Two pistons run in a 20 mm bore with a 4 mm slit on top. This piece joins them and carries their thrust out through the slit. Datum: bore axis, midway between the pistons.

- Piston stems, 14 mm across, enter from both ends. Their shoulders sit at x ±42, with 3 mm cross pins at x ±30.
- A soft belt, 8.4 wide, runs lengthwise between stems and slit. Its top is at z 3.6 in the middle and 6.1 at x ±24, and it then rises to the slit.
- Beside the slit, the tube's top is at z 13.5.
- A dust band arches overhead, underside at z 21.8 in the middle, radius 87. Along its edges hang two lips, 7.8 apart, which reach 1.4 below that underside.
- A loose drive block, 16 long, 22 wide and 4.3 high, lies across at z 15.5 and takes 251 N either way.
- Belt guides plug on at x ±24, z 15.6, with 2 mm pegs.

Speed 1 m/s, greased. Yearly: 6,000.

The belt has to pass through the piece, so its body is a hollow sleeve, 18.6 mm outside and 14 inside, 84 mm long. Beyond x ±24 the sleeve is open above z 5, where the belt climbs to the slit.

That shape with a thin fin suits die casting in A380, with a core slide from each end. The bore is then reamed for the stems.

The fin is 3.4 mm thick, which leaves 0.3 mm a side in the slit, and 48 mm long. The drive force acts 8.4 mm above its root: 251 × 8.4 / (3.4 × 48² / 6) = 1.6 MPa, so thickness is set by the slit and by casting.

On the fin sits a crest 7 mm wide, curved to stay 0.6 mm under the band. Its notch for the drive block is milled square, 16.1 mm long, because cast draft would tilt the block.

The part in CadQuery (millimetres):

```python
"""Piston yoke. x and y run from the brief's datum, but z = 0 lies 17 mm below the bore axis."""

from math import radians, sqrt, tan
import cadquery as cq

AXIS_Z = 17  # bore axis above z = 0
DRAFT = 1
BAND_SEAT_Z = 29.8
BAND_RISE = 9
BAND_R = 87
STEM_D = 14
YOKE_END, YOKE_D, YOKE_OPEN_Z = 42, 18.6, 22
FIN_END, FIN_T, CREST_W, CREST_Z, CREST_PLAY = 24, 3.4, 7, 31, 0.6
PIN_X = 30
PIN_D = 3
PEG_Z = 32.6
PEG_D = 2
PEG_L = 3
COUPLER_L = 16
COUPLER_Z = 32.5
COUPLER_PLAY = 0.1
POINT = tan(radians(90 - 118 / 2))  # length of a drill's point for each mm of radius

CREST_R = BAND_R - CREST_PLAY
CREST_TOP = BAND_SEAT_Z + BAND_RISE - CREST_PLAY


def yoke_casting():
    """A sleeve for the pistons, a fin that passes the slit, and a crest under the band; parted at y = 0."""
    part = cq.Workplane("YZ", origin=(0, 0, AXIS_Z)).circle(YOKE_D / 2).extrude(YOKE_END, both=True)

    # The sleeve's ends are open on top, where the belt comes down
    spread = YOKE_D * tan(radians(DRAFT))
    length = YOKE_END + 1 - FIN_END
    height = CREST_Z - YOKE_OPEN_Z
    for end in (-1, 1):
        opening = (
            cq.Workplane("XZ", origin=(end * (FIN_END + length / 2), YOKE_D / 2, YOKE_OPEN_Z + height / 2))
            .rect(length + spread, height + spread)
            .extrude(YOKE_D / 2, taper=DRAFT)
        )
        part = part.cut(opening).cut(opening.mirror("XZ"))

    fin = (
        cq.Workplane("XZ", origin=(0, 0, (YOKE_OPEN_Z + 1 + CREST_Z + 1) / 2))
        .rect(2 * FIN_END, CREST_Z - YOKE_OPEN_Z)
        .extrude(FIN_T / 2, both=True, taper=DRAFT)
    )

    shoulder_z = CREST_TOP - CREST_R + sqrt(CREST_R**2 - FIN_END**2)
    crest = (
        cq.Workplane("XZ")
        .moveTo(-FIN_END, CREST_Z)
        .lineTo(FIN_END, CREST_Z)
        .lineTo(FIN_END, shoulder_z)
        .threePointArc((0, CREST_TOP), (-FIN_END, shoulder_z))
        .close()
        .extrude(CREST_W / 2, both=True, taper=DRAFT)
    )

    # Notch for the coupler, milled square
    notch = cq.Workplane("XY", origin=(0, 0, COUPLER_Z)).box(
        COUPLER_L + COUPLER_PLAY, 2 * CREST_W, BAND_RISE, centered=(True, True, False)
    )
    return part.union(fin).union(crest).cut(notch)


stem_bore = cq.Workplane("YZ", origin=(0, 0, AXIS_Z)).circle(STEM_D / 2).extrude(YOKE_END + 1, both=True)

pin_holes = (
    cq.Workplane("XZ", origin=(0, 0, AXIS_Z))
    .pushPoints([(-PIN_X, 0), (PIN_X, 0)])
    .circle(PIN_D / 2)
    .extrude(YOKE_D / 2 + 1, both=True)
)

peg_bottom = FIN_END - PEG_L - 0.5
peg_hole = (
    cq.Workplane("XY", origin=(0, 0, PEG_Z))
    .polyline([
        (FIN_END + 1, 0),
        (FIN_END + 1, PEG_D / 2),
        (peg_bottom, PEG_D / 2),
        (peg_bottom - PEG_D / 2 * POINT, 0),
    ])
    .close()
    .revolve(360, (0, 0, 0), (1, 0, 0))
)

result = yoke_casting().cut(stem_bore).cut(pin_holes).cut(peg_hole).cut(peg_hole.mirror("YZ"))
```
